A robot's shoulder housing is open on one side, and a motor sticks out of it. Design what closes it.

From the motor's axis, x to the rear and y up, in mm:

- Housing rim, corners and radii: (-42, -195) r70, (276, -195) r52, (276, 183) r45, (-56, 183) r60, (-135, 72) r160, (-135, -68) r160.
- M5 threads: (-35.5, 172.5), (159, 173.5), (263.5, 152), (266.5, 66), (266.5, -53), (265.5, -153), (156, -185.5), (46, -185.5), (-58.5, -156), (-125.5, -18), (-103.5, 99).
- A 1 mm rubber gasket, squeezed to 0.8, lies between.
- The motor's tail, 91 across, stands 34 out of the rim. Its plugs stand 31 out at y = -65; their leads run on down to y = -125.
- Inside pressure up to 50 mbar; solvent overspray outside.
- Removed for service.
- 100 a year.

The cover must clear the motor and press evenly on a soft gasket. I cast it in sand from A356, as a thin dome on a stiff flat rim.

The pressure is no problem: 5,000 Pa on 0.143 m² is 715 N, or 65 N a screw. What counts is the rim's stiffness between screws, which stand up to 195 mm apart. So the flange is 6 mm thick, while the dome gets by with 4 mm. Its 16 mm land leaves room for the screw heads outside the dome.

The roof is an arch, up to 69 mm high, which leaves more than 15 mm over the motor's tail. Toward the bottom, where only leads pass, it runs down to the rim. All the dome's walls lean in, so the pattern draws.

After casting the rim is faced, and the eleven 5.5 mm holes get 10 mm spot faces, since the cast skin isn't flat enough for screw heads.

The model, in build123d:

```python
"""Shoulder cover: x and y from the motor's axis, z = 0 at its gasket face, 0.8 out from the housing's rim."""

import math
from typing import NamedTuple
from build123d import *

POINT = 140  # of carbide drills


class Holes(NamedTuple):
    """A set of like holes: their mouths, the way they run, and how they are finished (drilled, tapped or reamed)."""
    spots: list
    way: tuple
    d: float
    depth: float
    kind: str = "drilled"
    through: bool = False
    counterbore: tuple = ()
    countersink: float = 0
    fine: float = 0
    point: float = POINT

    @property
    def pitch(self):
        return self.fine or COARSE[self.d]

    @property
    def core(self):
        return round(self.d - self.pitch + 0.01, 1) if self.kind == "tapped" else self.d

    @property
    def drilled(self):
        return self.depth + (2 * self.pitch if self.kind == "tapped" and not self.through else 0)


def level(spots, z):
    return [(p[0], p[1], z) for p in spots]


DOWN = (0, 0, -1)
COARSE = {3: 0.5, 4: 0.7, 5: 0.8, 6: 1.0, 8: 1.25, 10: 1.5, 12: 1.75, 16: 2.0, 20: 2.5}  # ISO 261 pitches
CLEAR = {3: 3.4, 4: 4.5, 5: 5.5, 6: 6.6, 8: 9, 10: 11, 12: 13.5, 16: 18}  # ISO 273 medium holes, but for M16, where that is 17.5
DRAFT = 1.5  # on sand castings
STOCK = 3  # on cast faces that are machined; a cover's rim has 1 less
SHOULDER_RIM = [(-42, -195, 70), (276, -195, 52), (276, 183, 45), (-56, 183, 60), (-135, 72, 160), (-135, -68, 160)]
COVER_SPOTS = [(-35.5, 172.5), (159, 173.5), (263.5, 152), (266.5, 66), (266.5, -53), (265.5, -153), (156, -185.5), (46, -185.5), (-58.5, -156), (-125.5, -18), (-103.5, 99)]
COVER_FLANGE, COVER_WALL, COVER_LAND = 6, 4, 16
SHOULDER_DOME = [3, 7, 11, 11, 11, 12]  # each wall of the cover's bulge leans in by this
SHOULDER_DOME_HEIGHT, SHOULDER_CROWN, DOME_EDGE = 72, [(-166, COVER_FLANGE), (30, 68), (170, 57)], 12
COVER_HOLES = Holes(level(COVER_SPOTS, COVER_FLANGE), DOWN, CLEAR[5], COVER_FLANGE, through=True, counterbore=(10, 1.5))  # spot-faced under the heads


def rim_of(corners):
    """Lines and arcs round a polygon whose corners (x, y, radius) are rounded, as (start, middle or None, end)."""
    bends = []
    for before, (x, y, r), after in zip(corners[-1:] + corners[:-1], corners, corners[1:] + corners[:1]):
        p = Vector(x, y)
        u, v = (Vector(*before[:2]) - p).normalized(), (Vector(*after[:2]) - p).normalized()
        half = math.radians(u.get_angle(v)) / 2
        bends.append((p + u * (r / math.tan(half)), p + (u + v).normalized() * (r / math.sin(half) - r) if r else None, p + v * (r / math.tan(half))))
    return [part for bend, following in zip(bends, bends[1:] + bends[:1]) for part in ([bend] if bend[1] is not None else []) + [(bend[2], None, following[0])]]


def outline(corners, z=0):
    edges = [Edge.make_line(a, b) if m is None else Edge.make_three_point_arc(a, m, b) for a, m, b in rim_of(corners)]
    return Face(Wire(edges)).translate((0, 0, z))


def inset(corners, by):
    """The rounded polygon (counter-clockwise) moved inward; by is one distance, or one for the side after each corner."""
    by = by if isinstance(by, list) else [by] * len(corners)
    sides = [(Vector(*b[:2]) - Vector(*a[:2])).normalized() for a, b in zip(corners, corners[1:] + corners[:1])]
    moved = []
    for k, (x, y, r) in enumerate(corners):
        u, v = sides[k - 1], sides[k]
        turn = u.cross(v).Z
        shift = (v * by[k - 1] - u * by[k]) / turn
        moved.append((x + shift.X, y + shift.Y, max(r - math.copysign(1, turn) * min(by[k - 1], by[k]), min(r, 2))))
    return moved


def frustum(near, far):
    """The solid between two polygons whose sides are parallel."""
    sides = [[near[k - 1], near[k], far[k], far[k - 1]] for k in range(len(near))]
    return Solid(Shell([Face(Wire.make_polygon(points)) for points in (near, far, *sides)]))


def tub(corners, z0, z1, taper=None, edge=0, draft=DRAFT):
    """A drafted block from an outline at z0 to z1, where its rim is rounded by edge; taper gives each side's own lean over that height."""
    if taper:
        near, far = ([Vector(x, y, z) for x, y, _ in c] for c, z in ((corners, z0), (inset(corners, taper), z1)))
        solid = frustum(near, far)
        for a, b, (_, _, r) in zip(near, far, corners):
            solid = solid.fillet(r, [min(solid.edges(), key=lambda e: (e.center() - (a + b) / 2).length)])
    else:
        solid = prism(corners, z0, z1)
        solid = solid.draft([f for f in solid.faces() if abs(f.normal_at().Z) < 0.5], Plane((0, 0, z0), z_dir=(0, 0, z1 - z0)), draft)
    return solid.fillet(edge, [e for e in solid.edges() if abs(e.center().Z - z1) < 1e-3]) if edge else solid


def prism(corners, z0, z1):
    return Solid.extrude(outline(corners, z0), (0, 0, z1 - z0))


def half_section(profile):
    """The face of a turned shape from its (diameter, z) points, or (diameter, z, radius) where a corner is rounded."""
    return Plane.XZ * outline([(p[0] / 2, p[1], p[2] if len(p) > 2 else 0) for p in profile])


def turned(profile, at=(0, 0)):
    return Solid.revolve(half_section(profile), 360, Axis.Z).translate((*at[:2], 0))


def beyond(origin, way, size=3000):
    """All that lies past a face."""
    return Solid.make_box(size, size, size, Plane(origin, z_dir=way).shift_origin(Plane(origin, z_dir=way).from_local_coords((-size / 2, -size / 2, 0))))


def drills(*sets):
    """The room that sets of holes take; threads stand at their major diameter."""
    tools = []
    for h in sets:
        over = 0 if h.kind == "flat" else STOCK if h.countersink else 1
        mouth = [(h.counterbore[0], -over), (h.counterbore[0], h.counterbore[1]), (h.d, h.counterbore[1])] if h.counterbore else [(h.d, -over)]
        if h.countersink:
            mouth = [(h.countersink + 2 * over, -over), (h.d, (h.countersink - h.d) / 2)]
        tip = h.core / 2 / math.tan(math.radians(h.point / 2))
        if h.through or h.kind == "flat":
            end = [(h.d, h.depth + h.through), (0, h.depth + h.through)]
        elif h.kind == "tapped":
            end = [(h.d, h.depth), (h.core, h.depth), (h.core, h.drilled), (0, h.drilled + tip)]
        else:
            end = [(h.d, h.depth), (0, h.depth + tip)]
        tool = turned([(0, -over), *mouth, *end])
        tools += [Plane(p, z_dir=h.way) * tool for p in h.spots]
    return tools


def dome(root, taper, z_root, height, crown, across, thinner=0):
    """A cover's bulge: walls that lean in by taper under an arched crown of (place, height) points along "x" or "y", less a wall if thinner."""
    rates, sink = [t / (height - z_root) for t in taper], 2.2 * DOME_EDGE
    low = inset(root, [thinner * math.hypot(1, rate) - rate * sink for rate in rates])
    low = [(x, y, r - thinner) for (x, y, _), (_, _, r) in zip(low, root)]
    walls = tub(low, z_root - sink, height, [rate * (height - z_root + sink) for rate in rates])
    arc = Edge.make_three_point_arc(*crown)
    plane = Plane(origin=(arc.arc_center.X, 1000, arc.arc_center.Y), z_dir=(0, -1, 0), x_dir=(0, 0, -1)) if across == "x" else Plane(origin=(-1000, arc.arc_center.X, arc.arc_center.Y), z_dir=(1, 0, 0), x_dir=(0, 0, -1))
    solid = (walls & Solid.make_cylinder(arc.radius - thinner, 2000, plane)).solid()
    roof = max((f for f in solid.faces() if f.geom_type == GeomType.CYLINDER), key=lambda f: f.area)
    return solid.fillet(DOME_EDGE - 2 - thinner, roof.edges())


def cover_mould(rim, land, flange, taper, height, crown, across):
    """A cover's outside as it is cast, and the room under it."""
    with BuildPart() as skin:
        add(dome(inset(rim, land), taper, flange, height, crown, across) - beyond((0, 0, 0), DOWN))
        add(tub(rim, 1 - STOCK, flange, edge=1.5))
        fillet(edges(Select.NEW), 2)
    return skin.part, dome(inset(rim, land), taper, flange, height, crown, across, COVER_WALL) - beyond((0, 0, -STOCK), DOWN)


SHOULDER_COVER = (SHOULDER_RIM, COVER_LAND, COVER_FLANGE, SHOULDER_DOME, SHOULDER_DOME_HEIGHT, SHOULDER_CROWN, "y")
shape = SHOULDER_COVER
holes = COVER_HOLES

skin, room = cover_mould(*shape)
with BuildPart() as cover:
    add(skin)
    add([room, beyond((0, 0, 0), DOWN)], mode=Mode.SUBTRACT)
    add(drills(holes), mode=Mode.SUBTRACT)

result = cover.part
```
